The gripper of a moulding robot needs an arm between its foot and its suction plate, so that the cups reach past a mould's guide pins. The two plates face each other 166 mm apart. The foot's face is the datum.

Both plates are 6 mm thick, with two holes for M5 screws, 16 mm apart across the middle. The foot's are countersunk on the far side. A vacuum switch, 62 x 26 mm, is screwed to one flank with two M3 screws 46 mm apart, its middle 72 mm from the datum. The holes at the ends are spaced at right angles to the direction the switch faces.

Allow 100 N sideways at the suction plate, in any direction, when a moulding sticks. The tip should give less than 0.1 mm. Weight counts against the robot's payload. The shop is warm and has oil mist. We need 200 a year.

A straight distance piece with flat ends needs no more than a length of square bar. I saw 30 x 30 mm 6061-T6 to 166 mm, then drill and tap it in a jig.

The section comes from the switch and the end joints more than from strength. 100 N × 166 mm over 4,500 mm³ is 3.7 MPa, and the tip bends 0.03 mm. The 30 mm flank backs the whole 26 mm switch, and the end face is wide enough to keep the screw forces low: at 16.6 N m the more loaded M5 sees under 0.7 kN.

Each end has two M5 threads, 14 mm deep and 16 mm apart. M5x16 screws through the 6 mm plates use 10 mm of them. The switch's M3 threads lie 49 and 95 mm from the foot, 9 mm deep. The bar weighs about 0.4 kg, which a solid section may cost here. It is anodised black against the oil mist.

The part in build123d (millimetres):

```python
"""Beam."""

from collections import namedtuple
from build123d import *

FLANGE_X = 90
STOCK = 2  # machining stock on castings
LEAD = 0.5  # lead-in of seats and spigots
NEAR = -1
PITCH = {3: 0.5, 4: 0.7, 5: 0.8, 6: 1, 8: 1.25, 10: 1.5, 12: 1}
Holes = namedtuple("Holes", "seats d depth kind sink fine", defaults=["clear", None, None])
Bore = namedtuple("Bore", "at d depth above lead", defaults=[0, LEAD])
Notch = namedtuple("Notch", "at length depth")
NOTCH_W = 4


def facing(x, y, z, way, along=(1, 0, 0)):
    return Plane((x, y, z), along, way).location


def flank(side, y, x=0, z=0):
    """On the face y from the arm's plane, looking out to that side."""
    return facing(x, side * y, z, (0, side, 0))


def ahead(x, y=0, z=0):
    return facing(x, y, z, (1, 0, 0), (0, 1, 0))


def astern(x, y=0, z=0):
    return facing(x, y, z, (-1, 0, 0), (0, 1, 0))


ADAPTER_T = 10
TOOL_SHEET = 6
BEAM_W, BEAM_L, BEAM_SCREWS = 30, 166, 16
SWITCH_X = 178
SWITCH_SCREWS = 46
BEAM_X = FLANGE_X + ADAPTER_T + TOOL_SHEET


def turned(profile, at=Location(), mode=Mode.ADD):
    """Revolves (radius, z) points about the z axis of a place."""
    with BuildPart() as ring:
        with BuildSketch(Plane.XZ):
            Polygon(*profile, align=None)
        revolve(axis=Axis.Z)
    add(ring.part.moved(at), mode=mode)


def block(x0, x1, y0, y1, z0, z1, mode=Mode.ADD):
    with Locations(((x0 + x1) / 2, (y0 + y1) / 2, (z0 + z1) / 2)):
        Box(abs(x1 - x0), abs(y1 - y0), abs(z1 - z0), mode=mode)


def pitch_of(holes):
    return holes.fine or PITCH[holes.d]


def pilot_drill(holes):
    """Diameter and depth of the hole that is drilled before it is tapped or reamed."""
    under, beyond = (pitch_of(holes), 2 * pitch_of(holes)) if holes.kind == "tap" else (0.2, 1) if holes.kind == "ream" else (0, 0)
    return round(holes.d - under, 2), holes.depth + beyond


def hole_profile(holes):
    r, depth = holes.d / 2, holes.depth
    above = [(holes.sink[0] / 2, 0), (holes.sink[0] / 2, holes.sink[1]), (0, holes.sink[1])] if holes.sink else [(r, 0.5), (0, 0.5)]
    if not depth:
        return [(0, 0), *above]
    if holes.kind in ("tap", "ream"):
        core, floor = pilot_drill(holes)[0] / 2, -pilot_drill(holes)[1]
        return [(0, floor), (core, floor), (core, -depth), (r, -depth), (r, 0), *above]
    if holes.kind == "countersink":
        return [(0, -depth), (r, -depth), (r, r - holes.sink[0] / 2), *above]
    return [(0, -depth), (r, -depth), (r, 0), *above]


def machine(*features):
    """Cuts seats, notches and holes into the part that is being built."""
    for feature in features:
        if isinstance(feature, Bore):
            r, lead, depth, above = feature.d / 2, feature.lead, feature.depth, feature.above
            wall = [(r, -lead), (r + lead, 0)] if lead else []
            turned([(0, -depth), (r, -depth), *wall, *([(r + lead, above)] if above or not lead else []), (0, above)], feature.at, Mode.SUBTRACT)
        elif isinstance(feature, Notch):
            with BuildSketch(Plane(feature.at).offset(STOCK), mode=Mode.PRIVATE) as slot:
                with Locations((feature.length / 2, 0)):
                    SlotCenterToCenter(feature.length, NOTCH_W)
            extrude(slot.sketch, -STOCK - feature.depth, mode=Mode.SUBTRACT)
        else:
            with BuildPart() as drill:
                turned(hole_profile(feature))
            with Locations(*feature.seats):
                add(drill.part, mode=Mode.SUBTRACT)


BEAM_PLACES = [(0, z * BEAM_SCREWS / 2) for z in (-1, 1)]
SWITCH_PLACES = [(x * SWITCH_SCREWS / 2, 0) for x in (-1, 1)]
BEAM_HOLES = [Holes([end(x, 0, z) for end, x in ((astern, 0), (ahead, BEAM_L)) for _, z in BEAM_PLACES], 5, 14, "tap"),
              Holes([flank(NEAR, BEAM_W / 2, SWITCH_X - BEAM_X + x) for x, _ in SWITCH_PLACES], 3, 9, "tap")]

with BuildPart() as part:
    block(0, BEAM_L, -BEAM_W / 2, BEAM_W / 2, -BEAM_W / 2, BEAM_W / 2)
    machine(*BEAM_HOLES)

result = part.part
```
